Under a robot's forearm a ball spline nut turns round the vertical Ø25 tool shaft. It needs a guard that also serves as the nut for its bearing's screws. 300 a year, indoors, in plain view.

Datum: the forearm's flat underside, heights negative downward. The forearm has a Ø66 bore, free up to +3. Six M4 × 35 screws on radius 37.5, at 60° steps from 30°, reach 10 mm below the underside. The nut is Ø50 and ends at -20. A Ø40 rubber ring under it ends at -23, and a Ø41 collar on the shaft rises some 200 mm to meet it from below.

The collar can push up with 900 N, which the screws carry into this part. To set the axes, a Ø4 pin comes up from the tool at radius 29.5, 15° clockwise from the arm's line seen from above.

It is a round part with a centring fit, so I turn it from 6061-T6 bar, tap it on the mill and paint it, with spigot, top face, threads and pin hole masked: a coat of 0.05 mm would add 0.1 mm to the spigot's diameter, more than its play. A spigot 2.5 high fits the Ø66 bore with 0.04 mm of play.

The inside is Ø53, which clears the turning nut by 1.5 mm all round. The part reaches 26 mm down and ends in a 4 mm floor, 2 mm below the nut. The floor's Ø44 mouth lets the Ø41 collar in.

The mouth does not keep fingers out. With the collar down it leaves (44 - 25)/2 = 9.5 mm round the shaft; a fingertip can reach the turning rubber 3 mm up, and the rising collar would crush it with up to 900 N. A mouth that the collar enters can't be made small enough, so this part guards only the nut's side. Before the robot runs, its cell needs an interlocked fence that stops the drives when it is opened, and the taper needs a crush warning.

The top band is Ø99 and 7 high, and gives the six threads metal all round. They are 12 deep for 10 mm of screw, and each carries 900/6 = 150 N. Below the band the outside tapers to Ø67, which saves weight yet leaves some 3 mm round the ends of the drilled holes. The zero pin's hole is 4 deep in the bottom face.

CAD program (CadQuery, mm):

```python
"""Quill housing."""

import math
import cadquery as cq

FLANGE_POSE = -15
LEAD_IN = 0.5
PILOT_PLAY = 0.04
PITCH = {3: 0.5, 4: 0.7, 5: 0.8, 6: 1.0, 8: 1.25, 10: 1.5}


def ring(radius, count, start=0, centre=(0, 0)):
    """Places at even steps round a circle."""
    turns = [math.radians(start + 360 * k / count) for k in range(count)]
    return [(centre[0] + radius * math.cos(t), centre[1] + radius * math.sin(t)) for t in turns]


FORE_LOW_Z = 396
NUT_RING_D = 66
NUT_SCREWS = ring(37.5, 6, 30)
HOUSING_D, HOUSING_BAND, HOUSING_END_D, HOUSING_LOW_Z = 99, 7, 67, 370
HOUSING_BORE, HOUSING_MOUTH, HOUSING_FLOOR, HOUSING_SPIGOT = 53, 44, 4, 2.5
TOOL_DOWEL = (29.5, 0)
TOOL_DOWEL_D = 4
QUILL_ZERO, QUILL_ZERO_DEPTH = ring(TOOL_DOWEL[0], 1, FLANGE_POSE), 4  # a stepped pin up through the flange's dowel hole into the housing sets roll and lift


def lean(height, angle):
    return height * math.tan(math.radians(angle))


def turned(corners):
    """Half a section (r, z), revolved about z."""
    return cq.Workplane("XZ").polyline(corners).close().revolve(360, (0, 0, 0), (0, 1, 0))


def tap(places, size, depth):
    """Blind threads, drilled three pitches deeper."""
    r, core, end = size / 2, (size - PITCH[size]) / 2, depth + 3 * PITCH[size]
    tool = turned([(0, 0), (r, 0), (r, -depth), (core, -depth), (core, -end), (0, -end - lean(core, 20))]).val()
    return cq.Workplane("XY").pushPoints(places).eachpoint(lambda loc: tool.moved(loc), True)


HOUSING_H = FORE_LOW_Z - HOUSING_LOW_Z

spigot, floor = (NUT_RING_D - PILOT_PLAY) / 2, HOUSING_FLOOR - HOUSING_H
housing = turned([
    (HOUSING_BORE / 2, HOUSING_SPIGOT), (spigot - LEAD_IN, HOUSING_SPIGOT), (spigot, HOUSING_SPIGOT - LEAD_IN), (spigot, 0), (HOUSING_D / 2, 0),
    (HOUSING_D / 2, -HOUSING_BAND), (HOUSING_END_D / 2, -HOUSING_H), (HOUSING_MOUTH / 2, -HOUSING_H), (HOUSING_MOUTH / 2, floor), (HOUSING_BORE / 2, floor),
])
housing = housing.cut(tap(NUT_SCREWS, 4, 12))

dowel_hole = (
    cq.Workplane("XY", origin=(0, 0, -HOUSING_H))
    .pushPoints(QUILL_ZERO)
    .circle(TOOL_DOWEL_D / 2)
    .extrude(QUILL_ZERO_DEPTH)
)

result = housing.cut(dowel_hole)
```
